- Holds the filter stack in the dust box of a robot vacuum cleaner. The owner lifts it out, takes the stack apart and rinses frame, mesh and foam. The pleated cartridge is paper and stays dry.
- Stack, from the dusty side: mesh 0.5 mm, foam 1.5 mm, pleated cartridge 83 × 54 × 9 mm. The cartridge's back must be held 2.1 mm from the box's rear wall, and a seal stuck to it fills that gap.
- It stands on the box's floor, with 58 mm up to the cover. From 14.4 mm off the rear wall forward, the cover's handle recess leaves only 53 mm. The box is 155 mm wide inside.
- Two guides, 48 mm high, have side faces 85.8 mm apart. Their lips reach 2.6 mm inward. At the floor the lips are 14.3 mm from the rear wall, and the gap widens upward by 1.6°.
- Suction up to 2000 Pa draws the stack toward the wall.
- It must not go in back to front.
- Dust, hair, tap water. 60,000 a year.

The frame must place the seal, pass air and come apart by hand. ABS stands rinsing and moulds with 1.2 mm walls.

It is a tray 11.6 mm deep, 0.6 mm less than stack and floor, so the cartridge stands proud and only the seal meets the wall. Six windows of 24.3 × 23 mm leave about 74% of the cartridge's face open. Suction pulls the stack away from the grid, so 2 mm bars are enough.

Eight crush ribs bite the cartridge by about 0.05 mm a side. Two notches, 16 mm wide and 5 mm deep, let fingers pinch it out.

On the front, two wedges rise at 1.6° to match the guides' lips, so the last of the downward push presses the seal home. Two keys stand 5 mm forward. Turned round, they would need more than the 2.1 mm at the rear wall, and the frame stays out. Ears 9 mm long at the top give a grip.

The part in build123d (millimetres):

```python
"""Filter frame: origin in the middle of its front, y up, z toward the box's rear wall."""

import math
from build123d import *

SIDES = (-1, 1)  # left, right
DRAFT, RIB_DRAFT = 1.0, 0.6
FILTER_W, FILTER_H, FILTER_T, FILTER_WALL = 83, 54, 9, 1.2
FOAM_T, MESH_T = 1.5, 0.5
FILTER_GUIDE_H, FILTER_RAIL_W, FILTER_KEY_H, FILTER_EAR_L, FILTER_NOTCH = 48, 2.6, 5, 9, (16, 5)


def lean(height, angle=DRAFT):
    return height * math.tan(math.radians(angle))


def disc(d, *centres):
    with BuildSketch() as shape:
        with Locations(*(centres or [(0, 0)])):
            Circle(d / 2)
    return shape.sketch


def slab(width, length, *centres, r=0):
    with BuildSketch() as shape:
        with Locations(*(centres or [(0, 0)])):
            RectangleRounded(width, length, r) if r else Rectangle(width, length)
    return shape.sketch


def span(x0, x1, y0, y1, r=0):
    return slab(abs(x1 - x0), abs(y1 - y0), ((x0 + x1) / 2, (y0 + y1) / 2), r=r)


def outline(*points, r=0):
    turn = sum(a[0] * b[1] - a[1] * b[0] for a, b in zip(points, points[1:] + points[:1]))
    with BuildSketch() as shape:
        Polygon(*(points if turn > 0 else points[::-1]), align=None)
        if r:
            fillet(shape.vertices(), r)
    return shape.sketch


def prism(sketch, z0, z1, draft=0, plane=Plane.XY):
    """The sketch carried from z0 to z1; with draft its sides lean in toward z1."""
    way, solids = Vector(0, 0, z1 - z0), []
    for face in sketch.faces():
        solid = Solid.extrude(face.moved(Pos(0, 0, z0)), way)
        if draft:
            sides = [f for f in solid.faces() if f.bounding_box().size.Z > way.length / 2]
            solid = solid.draft(sides, Plane((0, 0, z0), z_dir=way), draft)
        solids.append(solid.moved(plane.location))
    return solids[0] if len(solids) == 1 else Compound(solids)


def pad(sketch, z0, z1, draft=0, plane=Plane.XY):
    add(prism(sketch, z0, z1, draft, plane).solids())


def pocket(sketch, z0, z1, draft=0, plane=Plane.XY):
    add(prism(sketch, z0, z1, draft, plane).solids(), mode=Mode.SUBTRACT)


FILTER_FRAME_T = FILTER_WALL + MESH_T + FOAM_T + FILTER_T


def filter_outline(grow=0):
    return slab(FILTER_W + 2 * grow, FILTER_H + 2 * grow, r=max(2 + grow, 1))


FILTER_RIM = FILTER_FRAME_T - 0.6

half, foot = FILTER_W / 2 + FILTER_WALL, -FILTER_H / 2 - FILTER_WALL
with BuildPart() as frame:
    pad(filter_outline(FILTER_WALL + 0.15), FILTER_RIM, 0, RIB_DRAFT)
    pad(span(-half - FILTER_EAR_L, half + FILTER_EAR_L, -foot - 1.8, -foot - 0.1), FILTER_RIM, 0, RIB_DRAFT)  # ears to lift it by
    pad(slab(2 * half - 1, 4, (0, -foot - 2.1)), FILTER_RIM, 0, RIB_DRAFT)
    pocket(filter_outline(0.15), FILTER_RIM, FILTER_WALL, RIB_DRAFT)
    width, high = (FILTER_W - 10) / 3, (FILTER_H - 8) / 2
    pocket(slab(width, high, *[(i * (width + 2), s * (high / 2 + 1)) for i in (-1, 0, 1) for s in SIDES], r=2), 0, FILTER_WALL)
    # crush ribs grip the cartridge, which is pinched out through two notches so that mesh and foam can be rinsed
    grips = [(x, s * (FILTER_H / 2 + 0.55)) for x in (-25, 25) for s in SIDES] + [(s * (FILTER_W / 2 + 0.55), y) for y in (-18, 18) for s in SIDES]
    pad(disc(1.2, *grips), FILTER_WALL, FILTER_RIM - 1)
    pocket(slab(2 * half + 2, FILTER_NOTCH[0]), FILTER_RIM, FILTER_RIM - FILTER_NOTCH[1], 5)
    wedge = outline((foot + 2, 0.2), (foot + 2, -lean(2, DRAFT + RIB_DRAFT)), (foot + FILTER_GUIDE_H, -lean(FILTER_GUIDE_H, DRAFT + RIB_DRAFT)), (foot + FILTER_GUIDE_H, 0.2))
    for s in SIDES:  # wedges for the box's guides, and keys that strike the rear wall if it is turned round
        pad(wedge, s * (half - FILTER_RAIL_W), s * (half - 0.3), plane=Plane.YZ)
        pad(span(s * (width / 2 + 0.3), s * (width / 2 + 1.7), foot + 0.3, 0), 0, -FILTER_KEY_H, DRAFT)

result = frame.part
```
